- Keeps the rear wheel's spray off a town rider's clothes and the bicycle's bracket.
- Datum: the rear axle; angles rise from straight ahead.
- Tyre: 700 mm across, 40 mm wide. The wheel can shift 11 mm fore and aft.
- Two frame bridges touch the guard's outside at 378 mm radius, at -7.3 and 56 degrees, each with an M5 screw on the midplane.
- A 4 mm wire stay crosses inside the guard at 135 degrees. Its clip has two M5 screws, 22 mm apart along the arc.
- Frame tubes stand 28 mm to either side of the midplane near the lower bridge.
- Cover is needed from that bridge to at least 155 degrees.
- The works can't roll steel strip into an arc.
- Stones, salt, knocks when parked; 50,000 a year.

Steel strip is out, because this works can't roll it into an arc. An extruded section in 6063 aluminium can be rolled to the arc, and it doesn't rust where stones chip the paint.

The section is a shallow channel, 1.2 mm thick, 54 mm wide and 19 mm deep. Beads 3 mm high run along both edges. They stiffen the thin wall and leave no sharp edge along the sides to cut a hand. Square cuts through the 1.2 mm wall would leave the two ends sharp enough to cut, so their edges are rounded to 0.5 mm before painting. At 54 mm it passes between the frame tubes with about 1 mm to spare on each side.

The outside radius is 378 mm, so the guard rests on both bridges. The tread then runs 26.8 mm below the crown and about 18 mm from the beads, which leaves room for the wheel's 11 mm of adjustment.

The arc runs from -9 to 162 degrees. Four 5.5 mm holes, drilled after rolling so that they stay round, take the two bridge screws and the two clip screws.

CAD program (CadQuery, mm):

```python
"""Rear mudguard, built about the rear axle: x ahead, y up, z along the axle. The frame's points are worked out with z up from the ground."""

from math import asin, atan2, cos, degrees, hypot, radians, sin, tan
import cadquery as cq

WHEEL_R, BRACKET_X, BRACKET_DROP = 350, 503, 64
SEAT_ANGLE = 68.5
SEAT_LENGTH = 548
BRIDGE_D = 12.7
SEAT_STAY_FOOT = (20, 18)
COLLAR_W = 20
BINDER_BACK = 21
GUARD_T = 1.2
GUARD_HALF = 25.5
GUARD_DEPTH = 19
GUARD_BEAD = 3
END_ROUND = 0.5
STAY_CLIP_SCREW = 11
REAR_GUARD = (378, -9, 162)
REAR_STAY_AT = 135


def slope(a, b):
    return degrees(atan2(b.z - a.z, b.x - a.x))


def rising(origin, angle):
    """A place in the frame's plane, whose z rises at that angle from straight ahead."""
    return cq.Location(origin, cq.Vector(0, 1, 0), 90 - angle)


def spot(place, x=0, y=0, z=0):
    return cq.Vector(*(place * cq.Location(cq.Vector(x, y, z))).toTuple()[0])


AXLE, BB = cq.Vector(0, 0, WHEEL_R), cq.Vector(BRACKET_X, 0, WHEEL_R - BRACKET_DROP)
SEAT_RISE = 180 - SEAT_ANGLE
SEAT = rising(BB, SEAT_RISE)
SEAT_STAY_ENDS = (AXLE + cq.Vector(SEAT_STAY_FOOT[0], 0, SEAT_STAY_FOOT[1]), spot(SEAT, -BINDER_BACK, 0, SEAT_LENGTH - COLLAR_W / 2))
CHAIN_RISE, STAY_RISE = slope(AXLE, BB), slope(*SEAT_STAY_ENDS)


def corners(points):
    """For each point (x, y) itself, or with a radius (x, y, r) the start, middle and end of its arc."""
    spots, out = [cq.Vector(p[0], p[1], 0) for p in points], []
    for k, (point, here) in enumerate(zip(points, spots)):
        if len(point) == 2:
            out.append([(here.x, here.y)])
            continue
        a, b = (spots[k - 1] - here).normalized(), (spots[(k + 1) % len(spots)] - here).normalized()
        half, r = a.getAngle(b) / 2, point[2]
        arc = [here + a * (r / tan(half)), here + (a + b).normalized() * (r / sin(half) - r), here + b * (r / tan(half))]
        out.append([(v.x, v.y) for v in arc])
    return out


def outline(points):
    """A closed profile from corners (x, y) or (x, y, radius)."""
    arcs = corners(points)
    profile = cq.Workplane("XZ").moveTo(*arcs[0][-1])
    for arc in arcs[1:] + arcs[:1]:
        profile = profile.lineTo(*arc[0])
        if len(arc) == 3:
            profile = profile.threePointArc(arc[1], arc[2])
    return profile.close()


def mirrored(half):
    """Corners on the +y side, followed by their images."""
    return half + [(p[0], -p[1], *p[2:]) for p in half[::-1]]


BRIDGE_R = REAR_GUARD[0] + BRIDGE_D / 2
FOOT_Y = hypot(*SEAT_STAY_FOOT) * sin(atan2(*SEAT_STAY_FOOT[::-1]) - radians(STAY_RISE))  # the seat stay's foot, across it
GUARD_SCREWS_AT = (CHAIN_RISE, STAY_RISE + degrees(asin(FOOT_Y / BRIDGE_R)))


def guard_section(r):
    """A shallow channel with a round bead on each edge."""
    edge, out = r - GUARD_DEPTH, GUARD_HALF + GUARD_BEAD / 2
    inner, outer = [[(r - inset, 11 - 0.25 * inset, 11 - inset), (r - 7 - 0.8 * inset, GUARD_HALF - 3 - 0.8 * inset, 11 - inset)] for inset in (GUARD_T, 0)]
    return mirrored([*outer, (edge + GUARD_BEAD, GUARD_HALF - 0.7), (edge + GUARD_BEAD, out, 1.3), (edge, out, 1.3), (edge, GUARD_HALF - GUARD_T, 1), *inner[::-1]])


def clip_screws(guard, at):
    return [at + side * degrees(STAY_CLIP_SCREW / guard[0]) for side in (1, -1)]


REAR_GUARD_HOLES = [(angle, 5.5) for angle in (*GUARD_SCREWS_AT, *clip_screws(REAR_GUARD, REAR_STAY_AT))]  # angle, diameter

r, start, end = REAR_GUARD

result = (
    outline(guard_section(r))
    .revolve(end - start, (0, 0, 0), (0, 1, 0))
    .rotate((0, 0, 0), (0, 0, 1), start)
    .faces("#Z").edges().fillet(END_ROUND)  # the two cut ends, so that they don't cut a hand
)

for angle, d in REAR_GUARD_HOLES:
    hole = cq.Workplane("YZ", origin=(r - 3, 0, 0)).circle(d / 2).extrude(6)
    result = result.cut(hole.rotate((0, 0, 0), (0, 0, 1), angle))
```
